A tipping arm shoves bathtubs along by the raw edge of their flange, 1.8 mm thick steel. Design the contact face that goes on the front of the arm.

Datum: the arm's pivot, and the middle of its thickness.
- The arm is 20 mm thick. Its front face is flat from 25 to 100 mm above the pivot.
- The flange edge lies between 52 and 69 mm above the pivot, depending on what carries the tub.
- That edge is bowed, so it touches the face's outboard end first.
- A fixed tube lies 71 mm inboard. The arm's side cheeks reach 18 mm above the pivot.
- To duck under a tub, the arm tips 65 degrees forward, until this face lands on the cheeks. They stand 12 to 20 mm either side of the arm's middle, and take the face between 30 and 55 mm above the pivot, as measured on the upright arm.
- If a tub jams, the full 1,571 N comes on one arm.

The edge rubs and hammers at the same height every cycle, in drawing oil. Forty a year.

A thin hard edge striking one line would soon groove mild steel, so the face is 450 HB wear plate, cut by laser. The plate is 5 mm thick and is welded to the arm.

It is 66 mm wide and 70 high. In height it covers 37 to 107 mm above the pivot, which clears the cheeks while the arm is upright, and leaves at least 15 mm beyond the flange's range either way. When the arm ducks, the plate's lowest 18 mm land on both cheeks. It sits off centre, from 48 mm inboard to 18 mm outboard. The bowed flange touches the outboard end, and there the plate overhangs the arm by only 8 mm.

In a jam that is 1,571 x 8 = 12.6 N m. If just 20 mm of its height shares the load, the modulus is 83 mm3 and the stress about 150 MPa, far below what this plate yields at. The corners are rounded to 2 mm, and three 6.6 mm holes stand in a row inboard of the arm.

The part in CadQuery (millimetres):

```python
"""Pusher. The origin is the plate's middle, 72 mm above the arm's pivot and 15 mm inboard of the arm's middle; x points outboard and y up."""

import cadquery as cq

PUSHER_W = 66
PUSHER_H = 70
PUSHER_T = 5

result = (
    cq.Workplane("XY")
    .box(PUSHER_W, PUSHER_H, PUSHER_T)
    .edges("|Z")
    .fillet(2)
    .faces(">Z")
    .workplane(origin=(0, 0, 0))
    .pushPoints([(-18, 16 * k) for k in (-1, 0, 1)])
    .hole(6.6)
)
```
